This part joins a bought wheel to a mower's axle. Take the wheel's seating face as zero, positive outwards. The wheel disc is 3 mm thick, with a 34.4 mm centre hole and three 11 mm holes on a 32 mm radius. The axle is 20 mm in diameter with a round-ended 6 x 6 x 25 mm key; its bearing's inner ring, 28 mm across, ends at -16, level with a fixed boss of 56 mm diameter. A washer and screw on the axle's end pull the hub against that ring from +16. Through it go 120 N·m of drive and a side load of 650 N at the tyre's 165 mm radius. Wheels are changed in the field, in mud and rain. Quantity: 1,200 a year.

The hub has to centre the wheel, carry its torque and press on the bearing's inner ring without touching the fixed boss.

A 34 mm spigot centres the disc, and an 88 mm flange, 8 mm thick, backs it. Three tapped M10 holes take screws from behind, which act as studs, so in the field only nuts come off. Their 6.4 mm heads end 1.6 mm short of the boss.

At the bearing end a 28 mm nose, 1 mm long, touches only the inner ring; behind it the barrel is 36 mm.

The key has 19 mm of straight flank. At 120 N·m it presses 12,000 N on 19 x 2.5 mm, about 250 MPa, so the hub is C45. It is turned, tapped and broached, and nothing is welded to it.

CAD program (OpenSCAD, mm):

```openscad
// Wheel hub. The wheel's seating face is at z = 12 (TYRE_X); z points outwards.

$fn = 96;

KEYWAY = [[5, 2.3], [6, 2.8], [8, 3.3]];  // DIN 6885: width, depth in hub
KEY_PLAY = 0.07;  // the hub is D10
TYRE_X = 12;
STUD_R = 32;
HUB_X = -4;
HUB_END = 28;
CHAMFER = 0.5;
eps = 0.01;

module keyway(d, width, z0, z1) {
    top = d / 2 + lookup(width, KEYWAY);
    translate([0, -(width + KEY_PLAY) / 2, z0 - eps])
        cube([top, width + KEY_PLAY, z1 - z0 + 2 * eps]);
}

module hub() {
    // Chamfers the round edges of both end faces.
    rotate_extrude()
        polygon([
            [10, HUB_X + CHAMFER], [10 + CHAMFER, HUB_X],
            [14 - CHAMFER, HUB_X], [14, HUB_X + CHAMFER],
            [14, HUB_X + 1], [18, HUB_X + 1], [18, TYRE_X - 8],
            [44, TYRE_X - 8], [44, TYRE_X], [17, TYRE_X],
            [17, HUB_END - CHAMFER], [17 - CHAMFER, HUB_END],
            [10 + CHAMFER, HUB_END], [10, HUB_END - CHAMFER],
        ]);
}

difference() {
    hub();
    for (a = [0, 120, 240])
        rotate([0, 0, a])
            translate([STUD_R, 0, TYRE_X - 8 - eps])
                cylinder(d = 10, h = 8 + 2 * eps);
    keyway(20, 6, HUB_X, HUB_END);
}
```
